- Needed: 20 a year, to close the driven end of a ball-screw stage and hold the screw's fixed bearings.
- Datum: the stage's foot and the end face of its body.
- Body: 52 mm wide, with a channel 34 mm wide whose floor is 6 mm up. Two M4 threads, 12 mm deep, at ±21 mm and 9 mm up.
- Screw axis 30.5 mm up. Two bearings, 22 mm outside and 14 mm long together; the outer one must stand 2.5 mm proud to centre a belt case.
- The belt case is held by four M3 screws on a 22 mm square round the axis.
- A bumper ring, 22 mm outside and 7 mm long, must stand 5 mm proud of a plane 10 mm inside the body.
- A sheet cover, underside 46.5 mm up, is screwed down with M3 at ±10 mm, 5 mm inside the body.
- Each machine has two such stages, one level and one upright. The level one is screwed down on a flat plate that runs on under this block.
- On the level stage a moving table passes 54 mm above the foot. On the upright one a moving plate passes 51 mm above it, and reaches up to 7 mm over this block.
- Thrust: 400 N peak.

The bearing seat has to line up with the body's channel, so this is one block of 6061 with a spigot, milled, and with the seat bored.

The spigot is 33.9 mm wide, 0.05 mm clear on each side, and guides the block sideways. It stands 0.2 mm over the channel's floor, so the floor can't fight the screw for the height.

Nor can the plate under the level stage. If the block's underside were flush with the foot, a block that the screw sets about 0.1 mm low would push on that plate. So the underside is 0.2 mm above the foot, which still leaves about 0.1 mm under such a block.

The block is 20 mm thick. The 22 mm seat goes in 11.5 mm from outside, which leaves the 14 mm pair 2.5 mm proud. Behind it an 18 mm bore leaves a shoulder of 126 mm², so 400 N presses it with about 3 MPa.

The spigot's inner face has a 22.2 mm recess, 2 mm deep, for the bumper. Its top takes the cover's two M3 screws. The M4 heads are sunk, to stay clear of the belt case. The block's top is 47.5 mm above the foot. It passes 6.5 mm below the table, and 3.5 mm below the upright stage's plate.

CAD program (CadQuery, mm):

```python
"""Narrow drive end. Here x runs across, y up from the stage's foot, and z from the end face of the body into its channel."""

import cadquery as cq

EDGE = 0.5
SPIGOT_L, SPIGOT_PLAY, DRIVE_END_T = 10, 0.05, 20
SPIGOT_LIFT = 0.2  # a spigot is guided by its sides, and clears the floor of the channel by more than block and body stray (0.11)
END_LIFT = 0.2  # the underside clears the plate under the stage likewise, so that the screw alone sets the block's height
BUMPER_SEAT_D = 22.2
BUMPER_SUNK = 2
FIXED_OD = 22
FIXED_W = 7
SHOULDER_D = 18
PILOT = 2.5  # the outer bearing stands proud of the drive end, and centres the belt case
CASE_BOLTS = 11
FLOOR = 5
FLOOR_LEDGE = 1
BOSS_IN = 17
AXIS_Z = 30.5
STAGE_H = 47.5
END_BOLT_Z = 9
COVER_T = 1
COVER_BOLT = 10
PITCH = {3: 0.5, 4: 0.7, 5: 0.8, 6: 1, 8: 1.25, 12: 1.75}
CLEAR = {3: 3.4, 4: 4.5, 5: 5.5, 6: 6.6, 8: 9}
COUNTERBORE = {3: 6, 4: 7.5, 5: 9.5, 6: 11, 8: 14}
SPIGOT_TOP = STAGE_H - COVER_T
half = 26
end_bolt = 21


def tapped(plane, at, m, depth):
    """Blind tapped holes, each with its core drilled on beyond the thread."""
    core = m - PITCH[m]
    drilled = depth + 2.5 * PITCH[m]
    hole = (
        cq.Workplane("XZ")
        .polyline([
            (0, 0), (m / 2, 0), (m / 2, -depth), (core / 2, -depth),
            (core / 2, -drilled), (0, -drilled - 0.3 * core),
        ])
        .close()
        .revolve(360, (0, 0), (0, 1))
        .val()
    )
    return plane.pushPoints(at).eachpoint(lambda loc: hole.moved(loc), True)


t = DRIVE_END_T
spigot_foot = FLOOR + FLOOR_LEDGE + SPIGOT_LIFT

spigot = (
    cq.Workplane("XY", origin=(0, spigot_foot, 0))
    .box(2 * (BOSS_IN - SPIGOT_PLAY), SPIGOT_TOP - spigot_foot, SPIGOT_L, centered=(True, False, False))
    .edges("|Z").fillet(1)
    .faces(">Z").chamfer(EDGE)
)
end = (
    cq.Workplane("XY", origin=(0, END_LIFT, -t))
    .box(2 * half, STAGE_H - END_LIFT, t, centered=(True, False, False))
    .edges("|Z").fillet(1)
)

# the bearings' seat, the shoulder and the bumper's seat, with the chamfers at the mouths
shoulder = 2 * FIXED_W - PILOT - t
bore = (
    cq.Workplane("XZ", origin=(0, AXIS_Z, 0))
    .polyline([
        (0, -t),
        (FIXED_OD / 2 + EDGE, -t),
        (FIXED_OD / 2, -t + EDGE),
        (FIXED_OD / 2, shoulder),
        (SHOULDER_D / 2, shoulder),
        (SHOULDER_D / 2, SPIGOT_L - BUMPER_SUNK),
        (BUMPER_SEAT_D / 2, SPIGOT_L - BUMPER_SUNK),
        (BUMPER_SEAT_D / 2, SPIGOT_L - EDGE),
        (BUMPER_SEAT_D / 2 + EDGE, SPIGOT_L),
        (0, SPIGOT_L),
    ])
    .close()
    .revolve(360, (0, 0), (0, 1))
)

back = cq.Workplane("back", origin=(0, 0, -t))
top = cq.Workplane("ZX", origin=(0, SPIGOT_TOP, 0))
case_at = [(x, AXIS_Z + y) for x in (-CASE_BOLTS, CASE_BOLTS) for y in (-CASE_BOLTS, CASE_BOLTS)]
cover_at = [(SPIGOT_L / 2, x) for x in (-COVER_BOLT, COVER_BOLT)]

result = (
    end.union(spigot)
    .cut(bore)
    .copyWorkplane(back)
    .pushPoints([(-end_bolt, END_BOLT_Z), (end_bolt, END_BOLT_Z)])
    .cboreHole(CLEAR[4], COUNTERBORE[4], 4 + 0.5, t)
    .cut(tapped(top, cover_at, 3, 6))
    .cut(tapped(back, case_at, 3, 8))
)
```
